- Joins the nose of a tracked mower's frame to a side rail, one at each front corner. The joint is permanent.
- Nose and rail are 60 × 60 × 3 mm square steel tubes in one plane, at right angles to each other.
- Datum: the outer end of the nose's front face. The rail's outer face begins 110 mm further out and 157 mm further back.
- Load: the machine may push against a post with 4,000 N, all of it on one corner, along the direction of travel.
- The frame is coated after assembly, stands outdoors and must not hold water in open joints.
- 800 a year. No tooling of its own.

The two given points lie 192 mm apart, on a line that turns 55 degrees from the nose and leaves 35 to the rail. One straight piece covers that, so no bend is needed.

I keep the neighbours' 60 × 60 × 3 section in S235, so that the walls meet all round and can be welded shut. Each joint is cut on its bisector: 27.5 degrees at the nose and 17.5 at the rail. Both tubes then show equal faces at the weld.

The push bends the tube by 4,000 N × 110 mm = 440 N m. With a section modulus of about 11,700 mm³ that gives 38 MPa, far below the steel's 235.

A mitre saw makes both cuts from stock tube. There are no holes to drill. The piece is symmetrical about its middle plane, so turned over it serves the other corner.

The part in build123d (millimetres):

```python
"""Corner tube. Along x from the nose to the rail, about its middle line; the outside is -y. The brief's datum lies at x = 0, y = -30."""

import math
from build123d import *

def cosd(angle):
    return math.cos(math.radians(angle))


def tand(angle):
    return math.tan(math.radians(angle))


CUT = Mode.SUBTRACT
TUBE, TUBE_WALL, TUBE_R = 60, 3, 6
NOSE_HALF, RAIL_OUT, CORNER_TURN = 320, 430, 55
CORNER_LENGTH = (RAIL_OUT - NOSE_HALF) / cosd(CORNER_TURN)
NOSE_MITRE, RAIL_MITRE = CORNER_TURN / 2, (90 - CORNER_TURN) / 2


def tube_section(w, h, wall, plane):
    with BuildSketch(plane) as sketch:
        RectangleRounded(w, h, TUBE_R)
        RectangleRounded(w - 2 * wall, h - 2 * wall, TUBE_R - wall, mode=CUT)
    return sketch.sketch


def mitre(at, normal):
    """Keeps what lies behind the saw cut."""
    split(bisect_by=Plane(at, z_dir=normal), keep=Keep.BOTTOM)


with BuildPart() as part:
    extrude(tube_section(TUBE, TUBE, TUBE_WALL, Plane.YZ), CORNER_LENGTH)
    mitre((0, -TUBE / 2, 0), (-1, tand(NOSE_MITRE), 0))
    mitre((CORNER_LENGTH, -TUBE / 2, 0), (1, tand(RAIL_MITRE), 0))

result = part.part
```
